Each cross shaft of a robot's lift turns in two upright bearing blocks. This is one of them; 800 are needed a year.

Dimensions from the shaft's axis:
- Shaft 25 mm, in two bought flanged bushes, 25 × 28 mm, pressed in from both sides; each body is 10 mm long.
- The milled steel seat lies 75 mm below. It has M8 threads 40 mm and 6 mm dowels 54 mm to each side of the axis.
- The load is 2.7 kN downward and, at the same time, up to 3 kN along the seat.
- The deck comes down to 29 mm above the axis.
- Across the block, 29 mm are free between a passing pin end and a frame rail.
- Shaft and blocks are lowered onto the dowels together, and the screws are driven from above.
- The robot's mass counts.

Two 10 mm bush bodies need a 20 mm block, so the outline is laser-cut from 20 mm 6061-T6 plate. Only sole and bore, which set the shaft's height and direction, are milled. Bare aluminium needs no coating in a dry hall.

The lengthwise force tips the block with 3 kN × 75 mm = 225 N·m. A foot 124 mm long lets the downward force resist with 2.7 kN × 62 mm = 167 N·m, so the two M8 screws hold back only the remaining 58. The foot is 16 mm high.

The upright is 44 mm wide, leaving 8 mm round the 28 mm bore. At its root it sees 3 kN × 59 mm on 6,450 mm³, about 27 MPa. Radii of 7 mm ease that corner and still clear the screw heads. The rounded top ends 22 mm above the axis, under the deck.

The dowel holes are 6.1 mm and countersunk below, so the assembled shaft finds its place as it comes down.

CAD program (FreeCAD, mm):

```python
"""Shaft block."""

import FreeCAD as App
import Part
from FreeCAD import Vector

FLOOR_Z = 20
PAD_T = 10
BLOCK_T, BLOCK_L, BLOCK_FOOT, BLOCK_BOLTS, BLOCK_DOWELS, DOWEL_D = 20, 124, 16, 80, 108, 6
PAD_SKIM = 1
PAD_Z = FLOOR_Z + PAD_T - PAD_SKIM
LEAD_IN = 0.5
CRANK_Z = 104
CROSS_BORE = 28
SIDES = (1, -1)
CLEAR = {3: 3.4, 4: 4.5, 5: 5.5, 6: 6.6, 8: 9}


def rims(part, *bores):
    """The edges of its bores of these diameters."""
    return [edge for edge in part.Edges if isinstance(edge.Curve, Part.Circle) and edge.isClosed() and any(abs(2 * edge.Curve.Radius - d) < 0.01 for d in bores)]


height = CRANK_Z - PAD_Z
bore = CROSS_BORE
crown = 44

top = BLOCK_FOOT - height
points = [(-BLOCK_L / 2, -height), (BLOCK_L / 2, -height), (BLOCK_L / 2, top), (crown / 2, top), (crown / 2, crown / 2), (-crown / 2, crown / 2), (-crown / 2, top), (-BLOCK_L / 2, top)]
outline = Part.makePolygon([Vector(x, y, -BLOCK_T / 2) for x, y in points + points[:1]])
block = Part.Face(outline).extrude(Vector(0, 0, BLOCK_T))

# The upright edges are the ones centred on z = 0
upright = [e for e in block.Edges if abs(e.CenterOfMass.z) < 0.01]
block = block.makeFillet(crown / 2 - 2, [e for e in upright if abs(e.CenterOfMass.y - crown / 2) < 0.01])
upright = [e for e in block.Edges if abs(e.CenterOfMass.z) < 0.01]
block = block.makeFillet(7, [e for e in upright if abs(e.CenterOfMass.y - top) < 0.01 and abs(e.CenterOfMass.x) < crown])

block = block.cut(Part.makeCylinder(bore / 2, BLOCK_T + 2, Vector(0, 0, -BLOCK_T / 2 - 1)))
block = block.makeChamfer(LEAD_IN, rims(block, bore))

up = Vector(0, 1, 0)
sink = DOWEL_D / 2 + 1
for side in SIDES:
    x = side * BLOCK_BOLTS / 2
    block = block.cut(Part.makeCylinder(CLEAR[8] / 2, BLOCK_FOOT + 2, Vector(x, -height - 1, 0), up))
    x = side * BLOCK_DOWELS / 2
    block = block.cut(Part.makeCylinder((DOWEL_D + 0.1) / 2, BLOCK_FOOT + 2, Vector(x, -height - 1, 0), up))
    # 90 degree countersink from the underside
    block = block.cut(Part.makeCone(sink, 0, sink, Vector(x, -height, 0), up))

result = block
Part.show(result)
```
